This cap closes the greased gear of a robot's wrist and carries its input shaft. It sits on a fixed gear ring, 50 mm in diameter and 6 mm thick, with six M3 clearance holes on a 44 mm circle; the threads go right through the seat below, into the greased room. That seat has a lip which covers the lowest 2.4 mm of the ring's rim, and an O-ring of 1.5 mm cord lies round the rim above it. Heights are from the ring's outer face. A flexible cup, 35.5 mm across, turns inside and ends level with that face. The 6 mm shaft runs in a 6 x 13 x 3.5 mm ball bearing behind a 6 x 10 x 2 mm lip seal. Its belt pulley starts 7.5 mm up, and the belt pulls about 30 N. Indoors; 200 a year.

Bearing, seal and ring must share one axis, so I turn the cap from 6061 bar and bore all its steps from the ring's side in one clamping.

A lip of 50 mm bore reaches 2.4 mm down over the ring and centres the cap. It leaves 1.2 mm to the lip below, so the 1.5 mm O-ring is squeezed by a fifth and keeps the grease in at the rim. The screws go in with medium thread locker, which seals their threads.

Inside, a recess of 37 mm, 1 mm deep, keeps the cap off the turning cup. Then come the bearing seat, 13.03 mm for retaining compound, and a 10 mm bore for the seal.

The cap stands 7 mm above the ring, 0.5 mm short of the pulley. The screw heads are sunk 3.2 mm, so nothing stands up beside the belt, and 3.8 mm of metal stays under them. The outside is 54 mm, which leaves 2 mm beyond the counterbores.

CAD program (CadQuery, mm):

```python
"""Input cap. z runs outward along the shaft, and the ring's outer face is at z = 58.5."""

import cadquery as cq

CLEARANCE = 3.4  # M3, ISO 273, medium
COUNTERBORE = 6
EDGE = 0.4
O_SQUEEZE = 0.8
CUP_OD = 50
CUP_RING = 6
CUP_PCD = 44
CUP_DEPTH = 18.5
CUP_ROOM = 37
INPUT_BEARING = (6, 13, 3.5)
INPUT_SEAL = (6, 10, 2)
SPLINE_O_RING = (CUP_OD, 1.5)
BEARING_BOND = 0.03
J5_BOSS = 34
J5_SPLINE = J5_BOSS + CUP_DEPTH
SPLINE_LIP_D = 54
SPLINE_LIP = (CUP_RING - O_SQUEEZE * SPLINE_O_RING[1]) / 2  # the lips of seat and cap squeeze an O-ring round the spline
J5_CAP = J5_SPLINE + CUP_RING
J5_CAP_THICK = 7
SINK = 3.2

start = J5_CAP - SPLINE_LIP
top = J5_CAP + J5_CAP_THICK
room_end = J5_CAP + 1
bearing_end = room_end + INPUT_BEARING[2]
room_edge = (room_end - J5_CAP) / 3  # the step is too short for a full EDGE

lip_r = SPLINE_LIP_D / 2
cup_r = CUP_OD / 2
room_r = CUP_ROOM / 2
bearing_r = (INPUT_BEARING[1] + BEARING_BOND) / 2
seal_r = INPUT_SEAL[1] / 2

# The half section as (radius, z), up the outside and down the inside, its outer corners chamfered.
contour = [
    (lip_r - EDGE, start),
    (lip_r, start + EDGE),
    (lip_r, top - EDGE),
    (lip_r - EDGE, top),
    (seal_r + EDGE, top),
    (seal_r, top - EDGE),
    (seal_r, bearing_end + EDGE),
    (seal_r + EDGE, bearing_end),
    (bearing_r, bearing_end),
    (bearing_r, room_end + EDGE),
    (bearing_r + EDGE, room_end),
    (room_r, room_end),
    (room_r, J5_CAP + room_edge),
    (room_r + room_edge, J5_CAP),
    (cup_r, J5_CAP),
    (cup_r, start + EDGE),
    (cup_r + EDGE, start),
]

result = (
    cq.Workplane("XZ")
    .polyline(contour)
    .close()
    .revolve(360, (0, 0, 0), (0, 1, 0))
    .faces(">Z")
    .workplane(origin=(0, 0, top))
    .polarArray(CUP_PCD / 2, 0, 360, 6)
    .cboreHole(CLEARANCE, COUNTERBORE, SINK)
)
```
